Each driven wheel of a toy car turns on its own short axle; 200,000 are needed a year. From the inner face of the inner bearing wall outward, the axle meets: a greased plastic bearing of 3.8 bore from 0 to 3.2, a gear hub of 2.95 bore, chamfered to 3.55 at its mouths, from 11.2 to 16.2, a second bearing of 3.2 bore from 16.3 to 19.5, and the wheel hub, from 19.9 to 35.4, whose bore is 2.95 at a waist 6 from its inner end and opens to 3.07 and 3.13 toward its ends. Gear and wheel must not slip at 80 N mm. The wheel is pressed on last, against a rib 1.3 inside the datum, and a child must not be able to pull it out. A passing gear leaves a radius of 2.6 between the bearings. The tyre's middle is 31 out and may carry the whole toy, 8.3 N.

One stepped, headed pin does all of this, and at 200,000 a year it is cold-headed from C10C wire and nickel-plated.

The head, 5.6 across and 1 thick, sits just inside the inner wall. It stops the axle from being pulled out and passes the wheel's pressing force to the rib. Below it the shank is 3.6 thick for 11.4 mm. It runs in the inner bearing, clears the passing gear, and ends in a step that is meant to locate the gear. From there it is 3 mm thick to its pointed end, 35.5 from the head.

On a hub whose mouth is chamfered to 3.55, the 3.6 step bears on a ring only 0.025 wide, which hardly locates the gear. The gear's designer is therefore asked to leave out the 0.3 chamfers at both ends of its bore, because the gear is the same both ways round and may go on either way. The axle's point does not need them. The step then bears on a ring 0.3 wide.

Knurls lie only under the gear and the wheel. The stretch in the outer bearing stays plain, because a knurl would file the plastic away.

The gear can only go on over the wheel's knurl, which cuts its bore first, and a gear reamed in this way could slip. Both are therefore straight knurls of 18 ridges, 3.15 over the ridges and rolled in one pass with the ridges in line. The gear's own knurl then drives it in the grooves already cut, and the wheel's bites along its whole length, where the bore is 3.11 at most. At 80 N mm the gear's ridges carry 80 / 1.5 = 53 N on 18 × 4.2 × 0.075 = 5.7 mm², or 9 MPa, which its nylon bears easily. The wheel's ridges have over twice that area.

Whether a child can pull the wheel off the axle is still open. The head holds only the axle, and along straight ridges only friction holds the wheel, which slackens as the plastic creeps. Before the axle is made, sample wheels that have been aged in warmth must hold a pull of 90 N, as in EN 71-1. If they do not, the wheels must be glued on as well.

With the whole toy on one tyre, bending is 8.3 N × 13 mm / 2.65 mm³ = 41 MPa.

CAD program (FreeCAD, mm):

```python
"""Rear axle, along +z. z = 0 lies under its head, 0.2 inside the brief's datum.
The knurled stretches, last in its row of PINS, are not drawn: straight, 18 ridges, 3.15 over them,
both rolled in one pass with the ridges in line."""

import FreeCAD as App
import Part
from FreeCAD import Vector

PIN = 3
PIN_HEAD, PIN_HEAD_H, PIN_STEP = 5, 1, 3.6  # the heads, and the thick part of stepped shafts
PIN_POINT = (0.5, 1.2)  # a pin's point finds bores that are 0.5 out of line
THIN_PIN = 2
TRAVEL_GEARS_X = 37.5
AXLE_X, AXLE_GEAR_Z = 33.9, 7.8  # from the toy's middle to the underside of the head, and from TRAVEL_GEARS_X to the start of the gear's hub
LINK_PIN = 2.5


def profile(points):
    """The (r, z) section of a round piece."""
    return Part.Face(Part.makePolygon([Vector(r, 0, z) for r, z in points + points[:1]]))


PINS = {
    "main": (PIN, 61, (33.6, 36.4)),
    "foot": (PIN, 79.5, (0.5, 3)),
    "chest": (PIN, 41.3, (0.5, 3)),
    "caster": (THIN_PIN, 21, (14.5, 19.8)),
    "roller": (THIN_PIN, 10.2, (2.4, 6.8)),
    "crank": (PIN, 52, (6.2, 8.4)),
    "stub": (PIN, 23.5, (12, 22.3)),
    "axle": (PIN, 35.5, (11.8, 16), (21, 34.3)),
    "shoulder": (PIN, 20, (12, 18.8)),
    "drive": (PIN, 25.8, (17.8, 24.6)),
    "wrist": (LINK_PIN, 12.5, (3.8, 7.8)),
}


def pin_profile(kind):
    """The rear axle has a step, against which its gear is pressed."""
    (d, length, *_), (narrow, point), step = PINS[kind], PIN_POINT, TRAVEL_GEARS_X + AXLE_GEAR_Z - AXLE_X
    r = d / 2
    neck = [(PIN_STEP / 2, 0), (PIN_STEP / 2, step), (r, step)] if kind == "axle" else [(r, 0)]
    head = neck[0][0] + (PIN_HEAD - PIN) / 2
    return [(0, -PIN_HEAD_H), (head - 0.3, -PIN_HEAD_H), (head, 0.3 - PIN_HEAD_H), (head, 0), *neck, (r, length - point), (r - narrow, length), (0, length)]


kind = "axle"

result = profile(pin_profile(kind)).revolve(Vector(0, 0, 0), Vector(0, 0, 1), 360)
Part.show(result)
```
